A ring-shaped coil of 0.4 kg has to sit in a plastic case without shifting or turning, and without hard pressure on its strain-sensitive core. One of these parts goes at each end of the coil.

Datum: the coil's axis. The coil is 72 mm in the bore and 95.4 mm outside. Its end face is flat between diameters 78.6 and 88.8 mm and rounds away beyond them. The case wall opposite is flat and parallel. The gap between them is 2.8 mm with the widest coil, and up to 3.6 mm when the turns lie flat. The case's tunnel and ribs come out to radius 35.8 mm; its side walls stand 48.2 mm from the axis.

Transport brings 10 g in any direction, about 40 N from the coil. Air is at most 40 °C. We use 100,000 a year, fitted by hand at a bench where nothing can wait to cure.

The gap varies by 0.8 mm, so the part must be soft and thicker than the widest gap. Foam 4 mm thick is squeezed 30% at 2.8 mm and still 10% at 3.6 mm.

Squeeze alone would not reliably stop the coil from turning. The sheet is therefore adhesive on both faces, and it holds as soon as the case closes.

The ring is 76 mm inside and 90 mm outside. It covers the coil's whole flat band and clears the case's tunnel and ribs by 2.2 mm. Its area is 1,825 mm², so 40 N shared by two pads gives 0.011 MPa in shear. The bond under shock still has to be tested.

A steel-rule die cuts the ring from sheet. The 7 mm web is wide enough to cut cleanly and to handle without tearing.

The model, in CadQuery:

```python
"""Foam pad."""

import cadquery as cq

PAD_ID, PAD_OD, PAD_T = 76, 90, 4

result = (
    cq.Workplane("XY")
    .circle(PAD_OD / 2)
    .circle(PAD_ID / 2)
    .extrude(PAD_T)
)
```
